In a dry vacuum pump, this left-hand screw turns at 3,500 rpm without touching its right-hand mate, which lies 144 mm away and will be cut to the same leads and profile; together they must take in at least 3.8 litres a turn, with under 13 kW of gas work against a shut inlet. From the chamber's discharge wall, the 208.2 mm bore runs to 570 mm; a locating bearing of 50 mm bore sits at -114 to -70, a sliding roller bearing of 50 mm bore at 616 to 636, each clamped by an M50 x 1.5 nut against the seal sleeves and spacers that fill the shaft up to the screw's end face, and a timing gear clamps on a 45 mm seat at -174 to -131. Solvent vapour heats the rotor to 180 °C while the bore, which has a 0.05 mm coat, stays near 30 °C; the gas adds 18 N·m and 3 kN of thrust, and 50 are needed a year.

A constant 170 mm lead would sweep 4.2 litres a turn but cost 24.8 kW. The lead therefore falls from 170 through 120 to 80 mm, which cuts the work to about 11.7 kW. The middle length, 60 mm, is half a turn, so the unbalance of the two lead changes largely cancels.

In radius the rotor grows 104 x 12e-6 x 150 = 0.19 mm. Its tip is 207.3 mm across at the discharge end and 207.4 mm along the inlet lead. With 0.05 mm coats on both surfaces, that leaves 0.35 and 0.30 mm cold. The screw is 568 mm long, so 1.2 mm of axial growth has room at the inlet end.

Screw and shaft are one piece of ductile iron: cast, turned, then five-axis milled, since the thread is open from outside. Four stepped 50 mm bores in each end face follow the tooth inward and balance it. The bearing seats are ground.

The model, in FreeCAD:

```python
"""Driven rotor.

z runs from the screw's discharge face toward the inlet; that face stands 0.3 mm inside the chamber's discharge wall.
Names that end in _X are stations along the pump, where that wall lies at FRONT_X.
"""

import math
import FreeCAD as App
import Part
from FreeCAD import Vector

ORIGIN = Vector(0, 0, 0)
UP = Vector(0, 0, 1)
PITCH = {12: 1.75}
PRESS = 0.015
LEAD_IN = 1
UNDERCUT = (2.5, 0.3)  # DIN 509 E where a ground seat ends: width, depth
CENTRES = 144
HALF = CENTRES / 2
FRONT_X = 1000
ROTOR_R = 104
ROOT_R = CENTRES - ROTOR_R
LEADS = ((80, 230), (120, 60), (170, 278))  # lead and length, from the discharge end; the two changes of lead lie half a turn apart and balance each other
ROTOR_L = sum(length for _, length in LEADS)
BORE_D = 208.2
COAT = 0.05  # on each face of the gas side; pieces are drawn bare
TIP_GAPS = (0.35, 0.3)  # cold, over the coats, at the discharge face and along the inlet lead; a rotor at 180 C takes up 0.2, its bow 0.03 and the fits 0.05
TAPER_L = ROTOR_L - LEADS[-1][1]
TIP_RADII = [BORE_D / 2 - 2 * COAT - gap for gap in TIP_GAPS]
RADIAL_RELIEF, FLANK_RELIEF = 0.15 + COAT, 0.6  # mm, degrees; crest to root is 0.45 at the discharge end, and 0.18 when hot
END_GAP = 0.2 + 2 * COAT
HEAVY_SIDE = 271  # the tooth's angle at the discharge face
BALANCE_D, BALANCE_R, BALANCE_BORES, BALANCE_STEP = 50, 71, 4, 30
BALANCE_POCKETS = {1: ((46, 19.2), (39.8, 34)), -1: ((44.5, 18), (41.3, 36.9))}  # by hand of screw, at discharge and inlet: wrap and depth of the first bore
ROTOR_X = FRONT_X + END_GAP
JOURNAL_D = 50
GEAR_SEAT_D = 45
LOCK_NUT_L = 11
TAB_SLOT = (7, 2.4)
CENTRE_TAP = (12, 28)  # in each shaft end, for the grinder's centre, a lifting eye and a puller
FIXED_X = 930
FIXED_L = 44.4
FIXED_PRESS = 0.01  # of the C4 play, about 0.03, this seat takes up 0.007, and an inner ring 20 K warmer than the outer 0.02; the lock nut clamps the ring
RETAINER_X = FIXED_X - FIXED_L
GEAR_SHOULDER_X = 869
GEAR_HUB_L = 7
GEAR_FACE = 36
GEAR_FRONT_X = GEAR_SHOULDER_X - GEAR_HUB_L - GEAR_FACE
FLOAT_X = 1616
FLOAT_L = 20


def core_size(d):
    return d - PITCH[d]


def core_depth(d, tapped):
    """The core hole runs on for three pitches."""
    return tapped + 3 * PITCH[d]


def turned(corners, seam=0):
    """A profile in r and z, revolved about z from the angle of its seam."""
    points = [Vector(r, 0, z) for r, z in corners]
    profile = Part.Face(Part.makePolygon(points + points[:1]))
    return profile.rotated(ORIGIN, UP, seam).revolve(ORIGIN, UP, 360)


def rotor_flanks():
    """Radius and angle, across the axis, of the involute flank and of the hollow flank that the mate's tip traces"""
    def traced(t):
        x, y = CENTRES * math.cos(t) - ROTOR_R * math.cos(2 * t), CENTRES * math.sin(t) - ROTOR_R * math.sin(2 * t)
        return math.hypot(x, y), math.degrees(math.atan2(y, x))

    def involute(r):
        return math.degrees(math.sqrt((r / ROOT_R) ** 2 - 1) - math.acos(ROOT_R / r))

    def swing(r):
        return math.acos((CENTRES ** 2 + ROTOR_R ** 2 - r ** 2) / (2 * CENTRES * ROTOR_R))

    action = math.sqrt(CENTRES ** 2 - 4 * ROOT_R ** 2) - math.sqrt(ROTOR_R ** 2 - ROOT_R ** 2)
    form_r, root_end, beyond = math.hypot(ROOT_R, action), 180 - involute(ROTOR_R) + involute(HALF), ROTOR_R + 2
    foot = [(r, root_end - angle) for r, angle in (traced(swing(form_r) * k / 3) for k in range(3))]
    rise = [(r, 180 + involute(r) - involute(HALF)) for r in (form_r + (beyond - form_r) * (k / 6) ** 1.5 for k in range(7))]
    hollow = [traced(swing(beyond) * (k / 9) ** 1.3) for k in range(10)]
    return [[(r - RADIAL_RELIEF, angle + way * FLANK_RELIEF) for r, angle in flank] for flank, way in ((foot + rise, 1), (hollow, -1))]


def tip_radius(z):
    hot, cold = TIP_RADII
    return hot + (cold - hot) * min(1, z / TAPER_L)


def screw_groove(hand, lead, turns):
    """The groove, swept in one piece over whole turns."""
    full, hollow = [[Vector(r, 0, -hand * lead * angle / 360) for r, angle in flank] for flank in rotor_flanks()]
    curves = []
    for points in (full, hollow):
        curve = Part.BSplineCurve()
        curve.interpolate(points)
        curves.append(curve.toShape())
    profile = Part.Wire([
        curves[0],
        Part.LineSegment(full[-1], hollow[-1]).toShape(),
        curves[1],
        Part.LineSegment(hollow[0], full[0]).toShape(),
    ])
    helix = Part.makeLongHelix(lead, turns * lead, HALF, 0, hand < 0)
    return Part.Wire(helix).makePipeShell([profile], True, True)


def screw_stage(hand, lead, start, length):
    """A length of one lead: a turned blank less its groove; hand is 1 for a right-hand screw."""
    first, last = -1 - (hand < 0), math.ceil(length / lead) + (hand > 0)
    groove = screw_groove(hand, lead, last - first)
    seam = 20 if length < lead else 110  # on a stage shorter than a turn the seam stays within the groove
    stage = turned([(0, 0), (tip_radius(start), 0), (tip_radius(start + length), length), (0, length)], seam)
    return stage.cut(groove.rotated(ORIGIN, UP, hand * 72).translated(Vector(0, 0, (first + 0.2) * lead)))


def screw_body(hand):
    stages, z, angle = [], 0, 0
    for lead, length in LEADS:
        stages.append(screw_stage(hand, lead, z, length).rotated(ORIGIN, UP, angle).translated(Vector(0, 0, z)))
        z, angle = z + length, angle + hand * 360 * length / lead
    return stages[0].fuse(stages[1:], 0.02)


def balance_pockets(hand):
    """A stepped pocket of bores follows the tooth in from each end face, and cancels the thread's unbalance where it arises"""
    whole_wrap = sum(360 * length / lead for lead, length in LEADS)
    ends = ((0, 0, 1, LEADS[0][0]), (ROTOR_L, whole_wrap, -1, LEADS[-1][0]))
    bores = []
    for (z, wrap, inward, lead), (first, deep) in zip(ends, BALANCE_POCKETS[hand]):
        way = hand * inward
        for turn in range(0, BALANCE_BORES * BALANCE_STEP, BALANCE_STEP):
            angle = HEAVY_SIDE + hand * (wrap + inward * (first + turn))
            depth = deep + lead * turn / 360
            # each bore's seam points at the next, deeper bore
            bore = Part.makeCylinder(BALANCE_D / 2, depth, Vector(0, -way * BALANCE_R, min(z, z + inward * depth)))
            bores.append(bore.rotated(ORIGIN, UP, angle + 90 * way))
    return bores


def shaft_end(steps, shoulder):
    """The profile of steps (diameter, x of its end) that run out from one face of the screw, each with a lead-in."""
    corners, start = [(0, shoulder)], shoulder
    for (d, x), (following, _) in zip(steps, [*steps[1:], (0, 0)]):
        end = x - ROTOR_X
        bevel = [(d / 2, end - math.copysign(0.8, end - start)), (d / 2 - 0.8, end)]
        corners += [(d / 2, start), *(bevel if following < d else [(d / 2, end)])]
        start = end
    return [*corners, (0, start)]


TAIL_X = FLOAT_X + FLOAT_L + LOCK_NUT_L + 4
FRONT_STEPS = [(JOURNAL_D + FIXED_PRESS, RETAINER_X + 2), (JOURNAL_D - 2.4, RETAINER_X - 1), (JOURNAL_D, GEAR_SHOULDER_X)]
TAIL_STEPS = [(JOURNAL_D + PRESS, FLOAT_X + FLOAT_L - 2), (JOURNAL_D - 2.4, FLOAT_X + FLOAT_L + 1), (JOURNAL_D, TAIL_X)]
DRIVEN_STEPS = [*FRONT_STEPS, (GEAR_SEAT_D, GEAR_FRONT_X - 2)]


def tab_slots():
    """The slot for each lock washer's tab runs from under the bearing out through the thread."""
    width, deep = TAB_SLOT
    x, y = JOURNAL_D / 2 - deep, width / 2
    slots = []
    for (_, start), _, (_, end) in (FRONT_STEPS, TAIL_STEPS):
        low, high = sorted((start - ROTOR_X, end - ROTOR_X))
        a, b, c, d = Vector(x, -y, low), Vector(x, -y, high), Vector(x, y, high), Vector(x, y, low)
        outline = Part.Wire([
            Part.LineSegment(a, b).toShape(),
            Part.Arc(b, Vector(x, 0, high + y), c).toShape(),
            Part.LineSegment(c, d).toShape(),
            Part.Arc(d, Vector(x, 0, low - y), a).toShape(),
        ])
        slots.append(Part.Face(outline).extrude(Vector(2 * deep, 0, 0)))
    return slots


def shaft_undercut():
    """The grinding wheel's run-out at the gear's shoulder, in r and z."""
    width, deep = UNDERCUT
    r, z = GEAR_SEAT_D / 2, GEAR_SHOULDER_X - ROTOR_X
    return [(r, z), (r - deep, z - deep), (r - deep, z - width + 4 * deep), (r + 1, z - width - 4)]


def centre_holes():
    """A tapped hole with a led-in mouth in each shaft end."""
    d, depth = CENTRE_TAP
    size = 2 * LEAD_IN
    holes = []
    for x, way in ((DRIVEN_STEPS[-1][1], UP), (TAIL_X, -UP)):
        place = Vector(0, 0, x - ROTOR_X)
        holes += [
            Part.makeCylinder(d / 2, depth, place, way),
            Part.makeCylinder(core_size(d) / 2, core_depth(d, depth), place, way),
            Part.makeCone(d / 2 + size, d / 2, size, place, way),
        ]
    return holes


hand = -1

rotor = screw_body(hand)
rotor = rotor.fuse(turned(shaft_end(TAIL_STEPS, ROTOR_L)))
rotor = rotor.fuse(turned(shaft_end(DRIVEN_STEPS, 0)))
rotor = rotor.cut(turned(shaft_undercut()))
rotor = rotor.cut(balance_pockets(hand) + centre_holes())
rotor = rotor.cut(tab_slots())

result = rotor
Part.show(result)
```
